This small upright wall closes one front corner of a battery machine's body and carries its mains charging socket. Sizes are from the middle of its lower edge.

- It stands on the chassis floor and fills a 122 mm gap between a rail, 89 mm high, and a side plate, which is higher than the wall.
- A removable hood's front panel hangs before it, from 198 mm up; the wall must reach at least 15 mm behind that panel.
- Mains inlet, fitted from the front: body 23.6 mm across, flange 26 x 31 mm, two M3 x 6 screws at (-9.5, +12) and (+9.5, -12) from its centre. The flange must stay clear of the hood.
- Protective earth: a ring terminal under an M5 x 8 screw on the inner face.
- Rain, and plugs pulled out by the cord.
- 150 a year.

A rectangle of 8 mm S235, 122 x 218 mm, fills the gap and is welded in on three sides. On the rail's side the weld ends at the rail's top, and the upper 129 mm of that edge stand free. It reaches 20 mm behind the hood's front panel.

The thickness lets both the M3 and the M5 threads be tapped in the plate. A thin sheet would need loose nuts inside, to be held while the screws are turned. The M3 screws get 4 mm of thread under the 2 mm flange.

The inlet's 24 mm hole is 168 mm above the floor and 35 mm to one side. Its flange ends about 14 mm below the hood's panel, so the hood lifts off past a fitted inlet. The earth screw sits at the same height, 40 mm to the other side and well clear of the flange. Outline and large hole are laser cut; the three small holes are drilled and tapped.

The model, in FreeCAD:

```python
"""Inlet wall, seen from the front. y is the height above the ground, so the lower edge lies at y = 137; the inner face is z = 0."""

import FreeCAD as App
import Part
from FreeCAD import Vector

FLOOR_Z, FLOOR_T, WALL = 125, 12, 8
FLOOR_TOP = FLOOR_Z + FLOOR_T
BODY_X = 335
INSIDE_X = BODY_X - WALL
FRONT_WALL_TOP = 355
NOSE_X = 205
INLET_AT, INLET_D, INLET_SCREWS, EARTH_AT = (-35, 305), 24, [(-9.5, 12), (9.5, -12)], (40, 305)


def holes(d, *points):
    return [Part.makeCylinder(d / 2, WALL + 2, Vector(x, y, -1)) for x, y in points]


def make_front_wall():
    width = INSIDE_X - NOSE_X
    return Part.makeBox(width, FRONT_WALL_TOP - FLOOR_TOP, WALL, Vector(-width / 2, FLOOR_TOP, 0))


p = make_front_wall()
p = p.cut(holes(INLET_D, INLET_AT))  # mains inlet, D-size cut-out
p = p.cut(holes(3, *((INLET_AT[0] + x, INLET_AT[1] + z) for x, z in INLET_SCREWS)))
p = p.cut(holes(5, EARTH_AT))

result = p
Part.show(result)
```
